- Fixed axle for the upper sprocket of a lift chain; raising it tensions the chain.
- Datum: the sprocket's middle, distances along the axle (mm).
- The sprocket turns on one ball bearing, 17 × 40 × 12, centred at 0. It must not wander sideways; a loose spacer tube may be used on one side.
- The axle hangs level from two upright M8 hexagon screws at ±55. Their heads are below, and lock nuts above the mast's cap draw them up.
- Room: ±90.
- Load: 6.4 kN downward at the bearing if the lift jams at full pull, 1.7 kN in normal work.
- Inside a closed mast, lightly oiled, dry. 300 a year.

The bearing's bore fixes 17 mm at the point of greatest bending. In a jam each screw takes 3.2 kN at 55 mm, about 166 N·m in the middle with the load spread over the bearing's 12 mm, or 345 MPa. Normal work gives about 92 MPa. Cold-drawn 11SMnPb30 yields near 375 MPa, so a jam is just survivable and should be kept below full pull by the drive's current limit.

I turn it from 22 mm bar. On one side the full 22 mm stays as the bearing's shoulder; on the other it is 16.98 mm to the end, so bearing and spacer slide on, and the bearing is pressed the last 12 mm onto a seat of 17.01 mm.

The screws thread across the axle at ±55 mm. Their heads would rock on a round bar, so a flat is milled under each end, 7 mm from the axis and 20 mm long. The axle is 130 mm in all, 10 mm past each screw. It is zinc plated.

The model, in CadQuery:

```python
"""Idler axle. Hangs on two jacking screws, whose heads seat on its flats; lock nuts on top of the cap tension the chain.
Drawn along z from the sprocket's middle; +y points down in the mast."""

import cadquery as cq

SIDES = (-1, 1)
JACK_Y = 55
JACK_FLAT = 7

end = JACK_Y + 10
c = 0.5
jacks = [(0, s * JACK_Y) for s in SIDES]

# Half section of a turned piece, both ends chamfered.
axle = (
    cq.Workplane("XZ")
    .polyline([
        (0, -end),
        (16.98 / 2 - c, -end),
        (16.98 / 2, -end + c),
        (16.98 / 2, -6),
        (17.01 / 2, -6),
        (17.01 / 2, 6),
        (22 / 2, 6),
        (22 / 2, JACK_Y - 14),
        (16.98 / 2, JACK_Y - 14),
        (16.98 / 2, end - c),
        (16.98 / 2 - c, end),
        (0, end),
    ])
    .close()
    .revolve(360, (0, 0), (0, 1))
)

flats = (
    cq.Workplane("XZ", origin=(0, JACK_FLAT, 0))
    .pushPoints(jacks)
    .rect(18, 20)
    .extrude(-(9 - JACK_FLAT))
)
bores = cq.Workplane("XZ").pushPoints(jacks).circle(8 / 2).extrude(15, both=True)

result = axle.cut(flats).cut(bores)
```
